Design the visible cover over a mower's upper housing. It frames the controls and meets the camera head. The datum is the plane of the two rear fixing points, on the centre line; x is forward.

- Fixing points, for tapping screws 3.9 x 13 reached from below only: (0, ±104) at height 0; (238, ±50) at +1.9; (305, ±50) at -11.6. The first two lie under the housing's skin, which has a hole of 10.6 mm over each for a boss.
- Housing to clear: at x 82, height +16 out to ±86, then +12 at ±107 and +4 at ±119. At x 162, height +16 out to ±72, then +6 at ±104 and -32 at ±123. At x 236, height +1 out to ±74, then -6 at ±101 and -76 at ±137. From there it runs straight toward height -22 out to ±74, then -27 at ±100 and -82 at ±136, at x 350, but ends at the camera head.
- Controls to leave open: a panel at +16, of which the cover may lap only the edge, by 1.5 mm at most, and a stop button from x 105 to 151, ±58 wide, with its top at +25. The keys and display lie within ±49. The panel is ±77 wide at x -16 and ±67 at x 80. Behind x -16 it spreads under the cover, at +16 out to ±95, then +8 at ±120. A hand coming from the front must find the button.
- Camera head: its edge is at x 340.6 at height 0, and leans forward by 15 degrees going up.

Sun, rain, branches. 20,000 a year.

The controls split the rear of the cover, so it becomes a shell over the nose with an arm on each side. Its wall is 2.6 mm of ASA, which keeps its colour in the sun. The textured mould gives the finish, so it needs no paint.

All six bosses hang from the underside, and no screw shows or lets water in from above. The front edge follows the camera head's lean with a gap of 0.5 mm.

Round the controls the wall turns down in a sloping lip. It laps the panel's edge by up to 1.4 mm, 0.3 mm above it, and leaves the keys and display open. At the sides it slopes at about 40 degrees. Ahead of the stop button it runs out over some 20 mm, so a hand from the front meets no edge of the cover. It slides against the button, whose top stands about 3 mm above the cover there.

Two grooves run along the top, 1.8 mm wide and 0.9 mm deep. Their flanks lean by 25 degrees, so the mould lets go of them even where the surface slopes.

The model, in FreeCAD:

```python
"""Top cover: x forward, z up. The brief's datum lies at (30, 0, 287) here."""

import FreeCAD as App
import Part
from FreeCAD import Vector
import math

THIN = 2.6
SIDES = (1, -1)
LARGE = (3.9, 13, 3.2, 4.4, 8.4)
DECK_HIGH = 287
DECK_LOW = 184
PANEL_Z = 303
GAP = 0.5
ROOF = [(266, 288), (380, 265)]
COVER = [
    [(-22, y, z) for y, z in ((0, 309.5), (98, 307.5), (121, 304.5), (165, 196))],
    [(125, y, z) for y, z in ((0, 315), (91, 311), (120, 305), (165, 196))],
    [(262, y, z) for y, z in ((0, 306), (81, 302), (108, 294), (147, 196))],
    [(385, y, z) for y, z in ((0, 280.5), (71, 278), (104, 271), (145, 196))]]
COVER_BLENDS = (0, 70, 60, 0), (40, 10, 11, 0)
COVER_EDGE = [(-30, 300), (122, 296), (266, 213), (400, 205)]
BAY_FLOOR = [(-40, 135), (22, 135), (17, 119), (-9, 99), (-14, 78), (172, 62), (187, 45)]
BAY_TOP = [(-40, 135), (34, 135), (29, 119), (-1, 101), (-4, 88), (182, 72), (222, 45)]
BAY_TOP_Z = 313
LIP_FLOOR = [*BAY_FLOOR[:-1], (BAY_FLOOR[-1][0] + 5, BAY_FLOOR[-1][1])]  # the lip's foot is longer under the bay's shallow front
GROOVE, GROOVE_SECTION = [(-10, 100), (125, 92), (262, 81), (384, 70)], (1.8, 0.9, 25)  # width, depth, and the lean of its flanks
SEAM_X, SEAM_TILT = 343, 15
COVER_SCREWS, COVER_ARM = [(268, 50), (335, 50)], (30, 104, DECK_HIGH)


def tan(degrees):
    return math.tan(math.radians(degrees))


def both(points):
    """Each place on the left and on the right."""
    return [(x, side * y, *rest) for x, y, *rest in points for side in SIDES]


def whole(half):
    """An outline from its left half."""
    return [*half, *((x, -y) for x, y in reversed(half) if y)]


def outline(points, radius=0, grow=0, z=0):
    """A polygon at height z with round corners, grown all round by grow."""
    p = [Vector(x, y, z) for x, y in points]
    hand = math.copysign(1, sum(a.cross(b).z for a, b in zip(p, p[1:] + p[:1])))
    corners = []
    for a, b, c in zip(p[-1:] + p[:-1], p, p[1:] + p[:1]):
        u, v = (b - a).normalize(), (c - b).normalize()
        turn = math.atan2(u.cross(v).z, u.dot(v))
        b = b + (u + v).cross(Vector(0, 0, hand)) * (grow / (1 + u.dot(v)))
        r = max(radius + grow * math.copysign(1, turn * hand), 0.3) if radius else 0
        cut = r * abs(math.tan(turn / 2))
        corners.append((b - u * cut, b + (v - u).normalize() * (r / math.cos(turn / 2) - r), b + v * cut))
    edges = []
    for c, d in zip(corners, corners[1:] + corners[:1]):
        if radius:
            edges.append(Part.Arc(*c).toShape())
        edges.append(Part.makeLine(c[2], d[0]))
    return Part.Wire(edges)


def prism(points, z0, z1, radius=0):
    """An outline drawn from z0 to z1."""
    return Part.Face(outline(points, radius, 0, z0)).extrude(Vector(0, 0, z1 - z0))


def across(profile, half_width=300, radius=0):
    """A side view (x, z) drawn through the whole width."""
    return prism(profile, -half_width, half_width, radius).rotated(Vector(0, 0, 0), Vector(1, 0, 0), 90)


def taper(x, y, z0, z1, d, draft):
    """A slender drafted pin, turned from its flank."""
    mouth, end = Vector(d / 2, 0, z0), Vector(d / 2 - abs(z1 - z0) * tan(draft), 0, z1)
    flank = Part.BezierCurve()
    flank.setPoles([mouth, end])
    rest = Part.makePolygon([end, Vector(0, 0, z1), Vector(0, 0, z0), mouth])
    section = Part.Face(Part.Wire([flank.toShape(), *rest.Edges]))
    return section.revolve(Vector(0, 0, 0), Vector(0, 0, 1), 360).translated(Vector(x, y, 0))


def boss(x, y, tip, root, screw=LARGE):
    length = root - tip
    return Part.makeCone(screw[4] / 2, screw[4] / 2 + length * tan(0.7), length, Vector(x, y, tip))


def pilot(x, y, tip, floor, screw=LARGE):
    return taper(x, y, tip, floor, screw[2], 0.6)


def blended(points, cuts):
    """Control points of a polyline whose corners are blended over cuts, and the span of each straight and each blend."""
    net, spans, n = [], [], len(points)
    for k, (p, cut) in enumerate(zip(points, cuts)):
        if k:
            spans.append([len(net) - 1, len(net)])
        if cut and 0 < k < n - 1:
            a, b = (p + (q - p) * min(cut / (q - p).Length, 0.46) for q in (points[k - 1], points[k + 1]))
            spans.append([len(net), len(net) + 1, len(net) + 2])
            net += [a, p, b]
        else:
            net.append(p)
    return net, spans


def patch(net):
    """One face of a skin."""
    surface = Part.BezierSurface()
    surface.increase(len(net) - 1, len(net[0]) - 1)
    for i, row in enumerate(net, 1):
        for j, p in enumerate(row, 1):
            surface.setPole(i, j, p)
    return surface.toShape()


class Skin:
    """A faceted surface through rows of corners, with blended creases.
    The rows give the left half: each starts at the middle plane."""

    def __init__(self, rows, blends):
        self.along, over = blends
        self.over = over[:0:-1] + over
        self.rows = [[Vector(x, -y, z) for x, y, z in row[:0:-1]] + [Vector(*p) for p in row] for row in rows]

    def sunk(self, depth):
        """The corners, moved into the material so that each facet lies depth under its own."""
        rows, n, m = self.rows, len(self.rows), len(self.rows[0])
        facets = {(i, j): (rows[i + 1][j] - rows[i][j + 1]).cross(rows[i + 1][j + 1] - rows[i][j]).normalize()
                  for i in range(n - 1) for j in range(m - 1)}

        def moved(i, j):
            near = [facets[k] for k in ((i - a, j - b) for a in (0, 1) for b in (0, 1)) if k in facets]
            shift = sum(near, Vector()).normalize()
            for _ in range(12):
                shift = shift + sum((f * (1 - f.dot(shift)) for f in near), Vector()) * (1 / len(near))
            return rows[i][j] - shift * depth

        return [[moved(i, j) for j in range(m)] for i in range(n)]

    def net(self, depth, drop=0):
        lines = [blended([p - Vector(0, 0, drop) for p in line], self.along) for line in zip(*self.sunk(depth))]
        rows = [blended(row, self.over) for row in zip(*(line for line, _ in lines))]
        return [row for row, _ in rows], lines[0][1], rows[0][1]

    def wall(self, outer, inner, drop=0):
        """The solid between two depths under the skin."""
        (a, along, over), (b, _, _) = self.net(outer), self.net(inner, drop)
        faces = [patch([[net[i][j] for j in v] for i in u]) for net in (a, b) for u in along for v in over]
        faces += [patch([[net[i][j] for i in u] for net in (a, b)]) for u in along for j in (0, -1)]
        faces += [patch([[net[i][j] for j in v] for net in (a, b)]) for v in over for i in (0, -1)]
        return Part.Solid(Part.Shell(faces))


def hits(skin, x, y):
    """Where an upright line enters and leaves the wall, from below."""
    line = Part.makeLine(Vector(x, y, 0), Vector(x, y, 400))
    points = sorted((v.Point for v in line.common(skin).Vertexes), key=lambda p: p.z)
    return points[0], points[-1]


def up_to(skin, below, x, y, tip):
    """A boss from its tip up into the middle of the wall above it, and its pilot hole."""
    under, over = hits(skin, x, y)
    return boss(x, y, tip, over.z + 12).common(below), pilot(x, y, tip, under.z - 0.2)


def before_seam(shift):
    """All that lies ahead of the leaning seam between the top cover and the camera bezel."""
    return across([(SEAM_X + shift + (z - DECK_LOW) * tan(SEAM_TILT), z) for z in (150, 330)] + [(500, 330), (500, 150)])


def end_view(half):
    return [*half, *((-y, z) for y, z in reversed(half))]


def roof_z(x):
    """Height of the upper housing's sloping roof."""
    (x0, z0), (x1, z1) = ROOF
    return z0 + (z1 - z0) * (x - x0) / (x1 - x0)


COVER_PAD = 1.3, -3.7  # top and underside of the pads for the cover's screws, from the roof


def make_top_cover():
    form = Skin(COVER, COVER_BLENDS)
    skin = form.wall(0, THIN)
    lip_z = PANEL_Z + 0.3
    sections = [(BAY_FLOOR, 295, -0.3), (BAY_FLOOR, lip_z + 1, 0), (BAY_TOP, BAY_TOP_Z, 0), (BAY_TOP, 320, 0.3)]
    bay = Part.makeLoft([outline(whole(points), 3, grow, z) for points, z, grow in sections], True, True)
    # The lip's underside runs out into the wall in two flat steps
    sections = [(LIP_FLOOR, 295, 2.6), (LIP_FLOOR, lip_z, 3), (LIP_FLOOR, lip_z + 1.5, 5), (BAY_TOP, BAY_TOP_Z - 1.5, 11)]
    lip = Part.makeLoft([outline(whole(points), 3, grow, z) for points, z, grow in sections], True, True)
    # Turned from (x, y, z) to (y, z, x)
    seat = prism(end_view([(140, 280), (140, 296.5), (120, 297.5), (95, lip_z)]), -60, 240)
    seat = seat.rotated(Vector(0, 0, 0), Vector(1, 1, 1), 120)

    width, depth, flank = GROOVE_SECTION
    course = [(x0 + (x1 - x0) * t, y0 + (y1 - y0) * t)
              for (x0, y0), (x1, y1) in zip(GROOVE, GROOVE[1:]) for t in (0, 1 / 3, 2 / 3)] + [GROOVE[-1]]
    course = [hits(skin, x, y)[1] for x, y in course]

    def section(at, side):
        points = [Vector(at.x, side * (at.y + s * (width / 2 + up * tan(flank))), at.z + up)
                  for s, up in ((-1, -1.5), (1, -1.5), (1, 1.5), (-1, 1.5))]
        return Part.makePolygon(points + points[:1])

    grooves = [Part.makeLoft([section(at, side) for at in course], True, False, False, 8) for side in SIDES]

    below = form.wall(THIN / 2, THIN / 2, drop=40)
    places = [(x, y, roof_z(x) + COVER_PAD[0]) for x, y in both(COVER_SCREWS)] + both([COVER_ARM])
    bosses = [up_to(skin, below, *at) for at in places]

    cover = skin.fuse(lip.common(form.wall(THIN / 2, THIN / 2, drop=9)).cut(seat))
    cover = cover.cut([bay, before_seam(-GAP), across([*COVER_EDGE, (400, 150), (-30, 150)], radius=12)])
    cover = cover.cut(Part.makeCompound(grooves).common(form.wall(-2, depth)))
    cover = cover.fuse([b for b, _ in bosses])
    cover = cover.cut([hole for _, hole in bosses])
    return cover.removeSplitter()


result = make_top_cover()
Part.show(result)
```
